To lock a bicycle shock, a cap deep in its damper is moved from the far end by this rod. 20,000 a year are needed.

X runs from the cap's outer face.
- Cap: tapped M2 x 0.4 right through, 2.7 mm thick.
- The rod slides 1.35 mm in a hollow needle, which spans X 17.2 to 86.1 and can itself shift 0.5 mm either way. Its bore is 3.05 mm up to X 52.7, then 2.95.
- An O-ring 2 x 0.6 keeps the oil in, and has to stay inside the 2.95 mm bore in every position.
- A 3.2 mm crank pin pushes on the end. With the lock open its near side is at X 89.05; in its swing it moves up to 1.2 mm off the rod's axis.
- Push: up to 210 N. The oil alone always presses the rod toward the pin, with about 20 N at rest and more during a stroke.

At 89 mm long and under 3 mm thick, the first question is buckling. A 2.9 mm steel rod of this length, held only at its ends, buckles at about 850 N, four times the push, and the needle guides most of it besides.

I turn it from 17-4 PH stainless bar, bought already aged to H1025, so that no heat treatment follows. The tail is reduced to M2 for the cap. The shoulder at X 2.7 pushes on the cap directly, 210 N on 3.5 mm² or 61 MPa, so the thread only keeps the cap on. A 1.5 mm relief ends the thread.

The O-ring groove starts at X 81. With the rod fully up and the needle fully down, the groove still lies 2.3 mm inside the bore. Its 2 mm floor squeezes the cord by about a fifth.

The end face is flat and 2.7 mm across, so the pin still bears on it when 1.2 mm off the axis.

That off-centre push also bends the rod, and this sets the steel. 210 N at 1.2 mm is 252 N·mm, or 320 MPa on the 2 mm core of the O-ring groove; with 67 MPa of plain compression that makes about 390 MPa. The needle has 0.05 mm of play and takes off only a little. 303 machines more easily, but yields at about 240 MPa soft and 400 MPa cold-drawn, so a rod of it could take a bend at the groove. 17-4 PH at H1025 yields at about 1000 MPa, two and a half times the stress.

The model, in FreeCAD:

```python
"""Lockout rod, of 17-4 PH stainless aged to H1025: the off-centre push bends it at the O-ring groove."""

from math import cos, radians, sin
import FreeCAD as App
import Part
from FreeCAD import Vector

ROD_THREAD = (2, 0.4)
HEAD_X = 126
CAM_AT = 27.5
PISTON_X = 62.3
LEDGE = 2.7
DISC_T = 0.5
DISC_CONE = 0.65
CAP_LIFT, CAP_PLATE, CAP_HUB = 1, 1.2, 1.5
CAP_X = PISTON_X + LEDGE - DISC_T - DISC_CONE - CAP_LIFT
CAM_D = 3.2
CAM_THROW = 1.2
CAM_ANGLE = 185  # of the open crank pin from its far dead centre: past the near one, so the rod presses the spindle onto its stop
CRANK = (CAM_THROW * cos(radians(CAM_ANGLE)), -CAM_THROW * sin(radians(CAM_ANGLE)))
ROD_D, ROD_X, ROD_TAIL = 2.9, CAP_X - CAP_PLATE, CAP_PLATE + CAP_HUB
ROD_L = HEAD_X + CAM_AT + CRANK[0] - CAM_D / 2 - ROD_X
ROD_TIP = [(0, 1.5), (0.25, ROD_THREAD[0]), (ROD_TAIL, ROD_THREAD[0]), (ROD_TAIL, ROD_D)]
ROD_TOP = [(ROD_L - 0.1, ROD_D), (ROD_L, ROD_D - 0.2)]
ROD_RELIEF, ROD_GROOVE = (ROD_TAIL - 1, 1, 1.5), (ROD_L - 8, 0.9, 2)


def turn(corners):
    """Revolves corners (x, diameter) about X."""
    points = [Vector(x, d / 2, 0) for x, d in corners]
    profile = Part.Face(Part.makePolygon(points + points[:1]))
    return profile.revolve(Vector(0, 0, 0), Vector(1, 0, 0), 360)


def groove(x, width, d, to=60):
    """The ring that cuts a groove with its floor at d."""
    return turn([(x, d), (x + width, d), (x + width, to), (x, to)])


rod = (
    turn([(0, 0), *ROD_TIP, *ROD_TOP, (ROD_L, 0)])
    .cut(groove(*ROD_RELIEF))
    .cut(groove(*ROD_GROOVE))
    .removeSplitter()
)

result = rod
Part.show(result)
```
